We need the first gear of the drive that stirs cooked rice in a countertop machine. It sits on a gear motor's shaft and turns a larger wheel.

All distances are from the motor's mounting face, along its shaft.
- Shaft: 8 mm, 22 mm long, with a flat 3 mm from the centre between 6 and 22.
- Motor screws: heads on a 32 mm circle, up to 6 mm high.
- Wheel: 56 teeth, module 1.5, 20° pressure angle, from 8.6 to 16.0, with its axis 55.5 mm from the shaft's.
- A plate beyond the wheel holds a plain bush, bore 16.05 mm, from 22 to 34, which may be used for support.

The motor gives 2.7 N m at 110 rpm, and stalls on lumps. Its driver limits the current to the 2.8 A which that torque takes, in a stall too. Its own bearing should not take the whole tooth force. The place is dry and greased. 1,200 machines a year, one each.

An axis distance of 55.5 mm at module 1.5 makes 74 teeth together, so this gear has 18. The tooth force is 2.7 N m/13.5 mm = 200 N, or 200/(7.4 x 1.5 x 0.308) = 58 MPa at the root. C45 bears that easily; the teeth are induction-hardened against wear from stalls and starts.

The teeth are 8.5 mm wide and start at 7.7, clear of the screw heads and overlapping the wheel on both sides.

A 16 mm hub runs on to 26.7, so 4.7 mm of it turns in the plate's bush. The teeth stand about midway between motor and bush, which therefore share the force in halves.

The hub is thinner than the 23.25 mm root circle, so the hob runs out over it freely. An M4 set screw at 18.7, between teeth and bush, bears on the shaft's flat.

The part in CadQuery (millimetres):

```python
"""Stirrer pinion. Its hub runs in a bush in the gear plate, which takes half of the teeth's force off the motor's shaft. z = 0 is the teeth's end toward the motor, 7.7 from the motor's mounting face."""

from math import acos, cos, degrees, pi, radians, sin, tan
import cadquery as cq


def toward(p, length, angle):
    return p[0] + length * cos(radians(angle)), p[1] + length * sin(radians(angle))


def rise(angle):
    return tan(radians(angle))


SHAFT_D = 8
BACKLASH = 0.1
STIR_MODULE = 1.5
STIR_PINION = 18
TAP4 = 4


def teeth(module, count):
    """Involute teeth of 20 degrees, with the first on +x."""
    pitch = module * count / 2
    base, root, tip = pitch * cos(radians(20)), pitch - 1.25 * module, pitch + module
    low = max(base, root)

    def half(r):
        a = acos(min(base / r, 1))
        return degrees((pi * module / 2 - BACKLASH) / (2 * pitch) + rise(20) - radians(20) - tan(a) + a)

    def at(r, way, mid):
        return toward((0, 0), r, mid + way * half(r))

    flank = (2 * low + tip) / 3
    profile = cq.Workplane("XY").moveTo(*at(root, -1, 0))
    for k in range(count):
        mid = 360 * k / count
        if k:
            profile = profile.lineTo(*at(root, -1, mid))
        if root < low:
            profile = profile.lineTo(*at(low, -1, mid))
        profile = (
            profile.threePointArc(at(flank, -1, mid), at(tip, -1, mid))
            .lineTo(*at(tip, 1, mid))
            .threePointArc(at(flank, 1, mid), at(low, 1, mid))
        )
        if root < low:
            profile = profile.lineTo(*at(root, 1, mid))
    return profile.close()


STIR_PINION_W = 8.5
STIR_PINION_SCREW = 11
STIR_HUB_D = 16
STIR_PINION_END = 19

hub = (
    cq.Workplane("XY", origin=(0, 0, STIR_PINION_W))
    .circle(STIR_HUB_D / 2)
    .extrude(STIR_PINION_END - STIR_PINION_W)
    .faces(">Z")
    .chamfer(0.6)
)
bore = cq.Workplane("XY").circle((SHAFT_D + 0.02) / 2).extrude(STIR_PINION_END)
screw = cq.Workplane("YZ").center(0, STIR_PINION_SCREW).circle(TAP4 / 2).extrude(10)

result = teeth(STIR_MODULE, STIR_PINION).extrude(STIR_PINION_W).union(hub).cut(bore).cut(screw)
```
